The hub takes torque from a motor shaft to a small pinion: 4.5 Nm peak, 310 N of thrust either way, up to 6,000 rpm. Distances run forward from the motor's flange face.

- Motor shaft: Ø14, smooth, up to 33 long.
- Clamp collar: bore 17.5, from 4.5 to 15.5. Its M5 screw crosses at 10, with its axis 10.7 from the centre. The loose collar must neither slide off nor turn.
- Bearing: bore 25, from 17.7 to 27.7, put on from the front and held without end play.
- Lip seal for a Ø20 shaft: from 31.3 to 35.3, put on from the front. The bearing must not scratch its track.
- Pinion: hard shank Ø8.035, pressed in from the front, its end at 33.8.
- A turning part stands at 40.

The front end runs in grease. Annual quantity 3,000.

The seats and bores of this hub are round and need to be coaxial, so it is turned from toughened 42CrMo4 bar. The seal track is hardened, and seats and bores are ground.

The track is a Ø20 step ahead of the Ø25.01 bearing seat, so the bearing passes over it without touching. A tapered nose leads the seal's lip on. The bearing stops against a Ø27.5 shoulder. In front of it a circlip groove leaves room for a 0.2 mm shim, chosen to take up the end play.

The motor's bore ends at 33.3, so the longest shaft has 0.3 mm to spare. Only a 0.5 mm web then parts it from the pinion's seat, and it must be backed up during pressing.

The rear sleeve is Ø17.47, with a 1 mm slit across it. The slit runs 12 mm deep, past the collar, so the whole sleeve gives. A Ø5.4 cross notch lets the clamp screw lie 0.5 mm deep in it, which holds the loose collar in place.

CAD program (FreeCAD, mm):

```python
"""Input hub. Holds the sun, which is the pinion, at one end and grips the motor shaft with a slit sleeve at the other.

Origin in the front face of the nose, 39.2 forward of the motor's flange face; Z runs back toward the motor.
Names that end in _AT are stations that run the same way, with the flange face at BODY_L.
"""

import FreeCAD as App
import Part
from FreeCAD import Vector

BODY_L = 72.5
LEAD = 0.3  # lead-in on bores and shaft ends
UNDERCUT_W, UNDERCUT_DEEP = 0.9, 0.2  # wheel relief at ground shoulders
INPUT_BORE, INPUT_W = 25, 10  # 3805-2RS, two rows back to back
INPUT_BEARING_AT = 44.8
INPUT_SEAT_D = INPUT_BORE + 0.01  # k5, which takes up the end play between the two rows, so that the thrust can't shuttle the pinion
CLIP_SHIM_T = 0.2
INPUT_SEAL_BORE = 20
SUN_AT = 16.3
SUN_SHANK_D = 8
SUN_L = 22.4
HUB_AT, HUB_L = 33.3, 34.7
HUB_NOSE_D, HUB_NOSE_L = 17.7, 3  # leads the seal's lip on
HUB_TRACK_L = 8.4  # the seal runs on a step of its own, which bearing, shim and circlip pass without touching
HUB_SHOULDER_D, HUB_SLEEVE_PLAY, HUB_FILLET = 27.5, 0.03, 0.5
HUB_VENT_D = 6
HUB_SLIT_W, HUB_SLIT_L = 1, 12  # runs on past the collar, so that the whole sleeve gives
MOTOR_SHAFT_D, MOTOR_SHAFT_L, MOTOR_SHAFT_CLEAR = 14, 33, 0.3  # H7, for the longest shaft that it takes
SHAFT_CLIP_T, SHAFT_GROOVE_D, SHAFT_GROOVE_W = 1.2, 23.9, 1.3  # DIN 471 25 x 1.2
HUB_SUN_SEAT = SUN_AT + SUN_L - HUB_AT
HUB_MOTOR_FLOOR = BODY_L - MOTOR_SHAFT_L - MOTOR_SHAFT_CLEAR - HUB_AT
HUB_BEARING = INPUT_BEARING_AT - HUB_AT
HUB_GROOVE = HUB_BEARING - CLIP_SHIM_T - SHAFT_CLIP_T
COLLAR_D = 34
COLLAR_BORE_D = 17.5
COLLAR_W = 11
HUB_SLEEVE_D = COLLAR_BORE_D - HUB_SLEEVE_PLAY
CLAMP_OFFSET = 10.7
HUB_NOTCH_D = 5.4  # the screw lies 0.5 deep in this notch of the sleeve: the slack collar stays on, with its slit over the hub's


def half_section(*corners):
    """Half of a turned section, from (diameter, z) corners."""
    points = [Vector(d / 2, 0, z) for d, z in corners]
    return Part.Face(Part.makePolygon(points + points[:1]))


def circle_edge(part, d, z):
    """The circular edge of diameter d at z."""
    return [e for e in part.Edges if isinstance(e.Curve, Part.Circle)
            and abs(e.Curve.Radius - d / 2) < 1e-4 and abs(e.Curve.Center.z - z) < 1e-4][0]


shoulder, sleeve = HUB_BEARING + INPUT_W, HUB_L - COLLAR_W
undercut_d = INPUT_BORE - 2 * UNDERCUT_DEEP
hub = half_section(
    (SUN_SHANK_D + 2 * LEAD, 0), (HUB_NOSE_D, 0), (INPUT_SEAL_BORE, HUB_NOSE_L), (INPUT_SEAL_BORE, HUB_TRACK_L),
    (INPUT_BORE - 2 * LEAD, HUB_TRACK_L), (INPUT_SEAT_D, HUB_TRACK_L + LEAD),
    # circlip groove
    (INPUT_SEAT_D, HUB_GROOVE), (SHAFT_GROOVE_D, HUB_GROOVE),
    (SHAFT_GROOVE_D, HUB_GROOVE + SHAFT_GROOVE_W), (INPUT_SEAT_D, HUB_GROOVE + SHAFT_GROOVE_W),
    # undercut at the bearing's shoulder
    (INPUT_SEAT_D, shoulder - UNDERCUT_W), (undercut_d, shoulder - UNDERCUT_W), (undercut_d, shoulder),
    (HUB_SHOULDER_D, shoulder), (HUB_SHOULDER_D, sleeve),
    (HUB_SLEEVE_D, sleeve), (HUB_SLEEVE_D, HUB_L - LEAD), (HUB_SLEEVE_D - 2 * LEAD, HUB_L),
    (MOTOR_SHAFT_D + 2 * LEAD, HUB_L), (MOTOR_SHAFT_D, HUB_L - LEAD), (MOTOR_SHAFT_D, HUB_MOTOR_FLOOR),
    (HUB_VENT_D, HUB_MOTOR_FLOOR), (HUB_VENT_D, HUB_SUN_SEAT), (SUN_SHANK_D, HUB_SUN_SEAT), (SUN_SHANK_D, LEAD),
).revolve(Vector(0, 0, 0), Vector(0, 0, 1), 360)
hub = hub.makeFillet(HUB_FILLET, [
    circle_edge(hub, INPUT_SEAL_BORE, HUB_TRACK_L),
    circle_edge(hub, HUB_SLEEVE_D, sleeve),
    circle_edge(hub, MOTOR_SHAFT_D, HUB_MOTOR_FLOOR),
])
slit = Part.makeBox(COLLAR_D, HUB_SLIT_W, HUB_SLIT_L, Vector(-COLLAR_D / 2, -HUB_SLIT_W / 2, HUB_L - HUB_SLIT_L))
notch = Part.makeCylinder(HUB_NOTCH_D / 2, COLLAR_D, Vector(CLAMP_OFFSET, -COLLAR_D / 2, sleeve + COLLAR_W / 2), Vector(0, 1, 0))

result = hub.cut(slit).cut(notch)
Part.show(result)
```
